- 2,000 a year, for an indoor 630 A busway section. The part carries the protective earth from one joint to the next: 18 kA for 1 s, starting at up to 95 °C. It must stay below 200 °C where it touches insulation.
- At least half a phase's section everywhere; a phase is 270 mm² of copper.
- Datum: the housing's mid-height and mid-length. The housing ends at 300.
- In the housing it lies between a film-covered live bar, top at 10.5, and the bare aluminium floor of a cover at 13.5, which it earths.
- Tips: 55 x 3, underside at 31, ending at 425 each way. The joint's contact plates slide over both faces for 35.
- An end plate and earth link stand above it from 300 to 305, down to a height of 15.5.
- The link lies on top of each tip, held by M6 bolts on the centreline at 341 and 357. No spanner reaches underneath.

One unbroken bar of hard-drawn copper runs from tip to tip, 55 x 3 with full round edges: 163 mm². At 18 kA that is 110 A/mm², which heats it by 110² x 22e-6 / 0.00345 = 77 K in a second, nearer 90 as its resistance climbs. From 95 °C it stays under 200, except at the holes, clear of insulation. Aluminium would heat over twice as much.

Each end steps up 20.5 mm at 45 degrees, from 8 mm beyond the housing, which clears the foot of the link. The slope is steep for the bolts' sake: at 36 degrees the upper bend would run to 340 mm, right beside the first bolt's centre. Bends have a 12 mm centre-line radius.

The 8.7 mm holes take clinch nuts, pressed in from below before stacking. They stand in line, so a section loses only one: 163 - 26 = 137 mm², against 135 needed. Two abreast would leave 111.

Both faces of each tip are bevelled 0.8 mm at 30 degrees to lift the contact plates. The bar is tinned all over for its contacts.

The part in OpenSCAD (millimetres):

```openscad
// Earth bar. y = 0 is the housing's mid-length; z = 0 is the middle of the bar's thickness in the housing, 12 above the housing's mid-height.

$fn = 96;
eps = 0.1;

HOUSING_L = 600;
BAR_L = 850;
BAR_W = 55;
BAR_T = 5;
EARTH_T = 3; // 60% of a phase's section, and still half of it, 137 mm2, at a link nut's hole; it lies bare on the top cover's unpainted floor
BAR_LEAD_DEPTH = 0.8; // both faces of a tip are bevelled, to lift the splice plates
BAR_LEAD_ANGLE = 30;
BAR_BEND_R = 12; // centre line
FAN_PITCH = 16; // of the tips' undersides
FAN_START = 8; // first bend, beyond the housing's end: each bar makes room for the next one inside it
FAN_ANGLE = 45;
TURN_T = 0.125; // a turn of class B polyester film
FILM_TURNS = 4; // of a live bar's sleeve
LINK_BOLTS_AT = [41, 57]; // beyond the housing's end, in line, so that no section of the earth bar has two holes
NUT_SHANK_D = 8.7;
END = HOUSING_L / 2;
FILM_T = FILM_TURNS * TURN_T;
STACK_PITCH = BAR_T + 2 * FILM_T;
FAN_STEP = FAN_PITCH - STACK_PITCH;
FAN_RISE = 2 * FAN_STEP + FILM_T;
BAR_LEAD_IN = BAR_LEAD_DEPTH / tan(BAR_LEAD_ANGLE);

// The +y half of the bar's centre line, as [y, z, slope].
function half_line() =
    let (
        root = END + FAN_START,
        top = root + FAN_RISE / tan(FAN_ANGLE),
        tangent = BAR_BEND_R * tan(FAN_ANGLE / 2),
        steps = ceil($fn * FAN_ANGLE / 360)
    )
    [
        for (i = [0 : steps])
            let (a = FAN_ANGLE * i / steps)
            [root - tangent + BAR_BEND_R * sin(a), BAR_BEND_R * (1 - cos(a)), a],
        for (i = [steps : -1 : 0])
            let (a = FAN_ANGLE * i / steps)
            [top + tangent - BAR_BEND_R * sin(a), FAN_RISE - BAR_BEND_R * (1 - cos(a)), a],
        [BAR_L / 2, FAN_RISE, 0]
    ];

// The bar's centre line from tip to tip.
function centre_line() =
    let (half = half_line())
    [
        for (i = [len(half) - 1 : -1 : 0]) [-half[i][0], half[i][1], -half[i][2]],
        each half
    ];

// The round-edged section, as [across, up].
function slot(width, thickness) =
    let (r = thickness / 2, steps = $fn / 4)
    [
        for (side = [1, -1], i = [0 : steps])
            let (a = -90 + 180 * i / steps)
            side * [width / 2 - r + r * cos(a), r * sin(a)]
    ];

// Carries a section along a line in the YZ plane, square to it.
module sweep(section, path) {
    n = len(section);
    last = len(path) - 1;
    polyhedron(
        points = [
            for (s = path, p = section)
                [p[0], s[0] - p[1] * sin(s[2]), s[1] + p[1] * cos(s[2])]
        ],
        faces = [
            [for (i = [n - 1 : -1 : 0]) i],
            for (s = [0 : last - 1], i = [0 : n - 1])
                let (j = (i + 1) % n)
                [s * n + i, s * n + j, (s + 1) * n + j, (s + 1) * n + i],
            [for (i = [0 : n - 1]) last * n + i]
        ],
        convexity = 6
    );
}

// A round-edged bar whose bevelled ends step up to their place in the fan.
module conductor(thickness) {
    tip = BAR_L / 2;
    slope = tan(BAR_LEAD_ANGLE);
    difference() {
        sweep(slot(BAR_W, thickness), centre_line());
        for (end = [-1, 1], side = [-1, 1]) {
            face = FAN_RISE + side * thickness / 2;
            rotate([90, 0, 90])
                linear_extrude(2 * BAR_W, center = true)
                    polygon([
                        [end * (tip - BAR_LEAD_IN - eps / slope), face + side * eps],
                        [end * (tip + eps), face - side * (BAR_LEAD_DEPTH + eps * slope)],
                        [end * (tip + eps), face + side * eps]
                    ]);
        }
    }
}

difference() {
    conductor(EARTH_T);
    // for the earth links' nuts
    for (end = [-1, 1], y = LINK_BOLTS_AT)
        translate([0, end * (END + y), FAN_RISE])
            cylinder(d = NUT_SHANK_D, h = EARTH_T + 2 * eps, center = true);
}
```
